A rocking bar in a game controller is flicked up and down by the player's fingers. Its swing has to end softly and quietly, at 10 degrees each way from level.

- Heights are from the rocking axis. The bar has flat shelves 7 mm below the axis, each 15 mm long along it and reaching from 10.5 to 23 mm out sideways.
- The fixed stop is a flat plastic face 1 mm below the axis, parallel to the shelves when the bar is level. At one end of the bar it has a hollow over the outer 5.5 mm of each shelf's length, from 19 to 22.5 mm out.
- Two pads, one near each end of the bar, meet the stop together on each side.
- The worst blow is 30 N on the bar, 14 mm above the axis.
- Dry indoor use.
- Four in each controller: 2,000,000 a year.

At two million a year a flat piece cut from sheet is the cheapest pad there is, so I use 2 mm self-adhesive rubber, blanked in a steel-rule die. It sticks straight onto the shelf and needs no moulded seat.

The thickness and the outer edge set the angle. With its top 5 mm below the axis and its edge 22.6 mm out, the pad rises at 10 degrees to 22.6 × sin 10° - 5 × cos 10° = -1.0 mm, which is the stop face.

The pad is 12 × 4 mm, which leaves 1.5 mm of shelf at each end for placing it. The blow gives 30 × 14 / 22.6 = 19 N, or about 9 N a pad. Spread over 48 mm² that is 0.2 MPa, or nearly 0.3 MPa where the hollow takes a quarter of the face, though the outer edge touches first. The corners have a 0.5 mm radius.

The part in FreeCAD (millimetres):

```python
"""Stop pad. Z = 0 is its stuck face, 7 mm below the rocking axis; X runs along that axis."""

import FreeCAD as App
import Part
from FreeCAD import Vector

STOP_PAD = (12, 4, 2)

length, width, height = STOP_PAD
pad = Part.makeBox(length, width, height, Vector(-length / 2, -width / 2, 0))

upright_edges = [
    e for e in pad.Edges
    if abs(e.Vertexes[0].Z - e.Vertexes[-1].Z) > height / 2
]
result = pad.makeFillet(0.5, upright_edges)

Part.show(result)
```
